Between the top of a printed nylon wall and the aluminium plate above it there is a gap of 2.2 mm, and spray must not get through. The wall is a regular twelve-sided ring round the hub of a cleaning drone. From the hub's centre it is 96.5 mm to its inner faces and 99.5 mm to its outer ones, and one face looks along 0 degrees. The plate is 2 mm thick, comes straight down, and is held by screws inside and outside the ring; the seal must not push hard enough to bow it. The printed edge is slightly rough. The plate comes off now and then for repair. Water with detergent, dust and vibration are normal. We build 40 drones a year with one seal each.

A soft seal suits this gap: it takes up the rough printed edge and the plate's small errors without bowing the plate. I use closed-cell EPDM foam, which does not soak up water and stands detergent.

The sheet is 3 mm thick. In a 2.2 mm gap it is squeezed by 0.8 mm, just over a quarter of its height, so it stays shut where the gap varies by a few tenths. In plan it follows the wall's top exactly, 3 mm wide with the same twelve corners, so all of the wall's edge carries foam and none hangs inside.

It is cut by laser as one closed ring, which leaves no joint to leak and needs no die. One side is bonded to the wall; the plate then lifts off clean.

The part in build123d (millimetres):

```python
"""Wall gasket."""

from build123d import *

ROOT_IN = 100
WALL_R, WALL_T, WALL_SIDES = ROOT_IN - 0.5, 3, 12  # the wall between the plates that keeps the spray off the electrics
WALL_SEAL_T = 3


def wall_outline():
    with BuildSketch() as outline:
        for r, mode in ((WALL_R, Mode.ADD), (WALL_R - WALL_T, Mode.SUBTRACT)):
            RegularPolygon(r, WALL_SIDES, major_radius=False, rotation=180 / WALL_SIDES, mode=mode)
    return outline.sketch


with BuildPart() as gasket:
    extrude(wall_outline(), amount=WALL_SEAL_T)

result = gasket.part
```
